Eight battery cells stand in a row under a flat steel carrier, and something soft between them must keep the cells from lifting while the box is carried. From the middle of the row, the carrier's underside is flat over 56 mm across and 588 along, 2.5 above the cell tops, and it has eight openings of 20 across by 26 along at a pitch of 73, one over each cell's safety vent, which must stay free. A row of cells weighs 44 kg, the carrier comes off with this part on it whenever cells are checked, the room reaches 40 °C, and 4,000 a year are needed. The carrier is folded from 1.5 mm sheet, 62 wide and 11 high over the lips along its sides, and is held only by a leg at each end, 593 apart. A clamp presses the row together lengthways with 2.9 kN.

The gap is 2.5 mm, so a 3 mm pad is squeezed by 0.5 mm near the carrier's ends. In the middle the carrier bows up and the pad barely touches, so a low cell there may stand clear of it. I cut it on a steel-rule die from soft EVA foam with an adhesive back, so it stays on the carrier when that comes off. Plain EVA burns, and the pad lies round the vents, where hot gas comes out if a cell fails, so the foam must be a flame-retardant grade, UL 94 HF-1.

The foam gives 40 kPa at 35% squeeze. Here it is squeezed by 17%, which in proportion is about 19 kPa. Over 24,600 mm² that would make 0.47 kN, slightly more than the row's weight of 430 N, if the carrier were rigid. It is not: with I about 870 mm⁴ over 593 mm, 0.47 kN would bow it 1.4 mm with its ends kept from turning and 7 mm with them free, and the squeeze is only 0.5 mm. So it gives way until the pad presses with about 0.12 to 0.25 kN, mostly near the ends, and the pad alone does not hold down the row's weight. The clamp does: 2.9 kN on each end of the row, at a friction of 0.2, holds 1.16 kN, 2.7 times the weight. It must be tight before the box is carried. A much harder foam would load the carrier for no use. The foam's real force at so small a squeeze is to be tested.

The pad is 50 × 575 mm, so it stays 3 mm or more inside the carrier's flat area when it is centred. Its eight windows match the carrier's openings, 20 × 26 mm at 73 mm, and leave 15 mm of foam on each side of a vent. They are no larger than the openings, so the pad must be lined up by them when it is stuck on: 3 mm off to the side would cover 3 of an opening's 20 mm.

The model, in OpenSCAD:

```openscad
// Carrier pad.

$fn = 96;

CELLS = 8;
CELL_PITCH = 73;
BAY_L = 585;
CARRIER_W = 62;
CARRIER_PAD_T = 3;
VENT = [20, 26, 3];  // width, length, corner radius
CUT_R = 3;

eps = 0.01;

module rounded_rectangle(length, width, r) {
    offset(r = r)
        square([length - 2 * r, width - 2 * r], center = true);
}

// One over the vent of each cell.
module vent_windows() {
    for (i = [0 : CELLS - 1])
        translate([0, (i - (CELLS - 1) / 2) * CELL_PITCH])
            rounded_rectangle(VENT[0], VENT[1], VENT[2]);
}

module cut_sheet(length, width, t) {
    linear_extrude(height = t)
        rounded_rectangle(length, width, CUT_R);
}

module pad() {
    difference() {
        cut_sheet(CARRIER_W - 12, BAY_L - 10, CARRIER_PAD_T);
        translate([0, 0, -eps])
            linear_extrude(height = CARRIER_PAD_T + 2 * eps)
                vent_windows();
    }
}

pad();
```
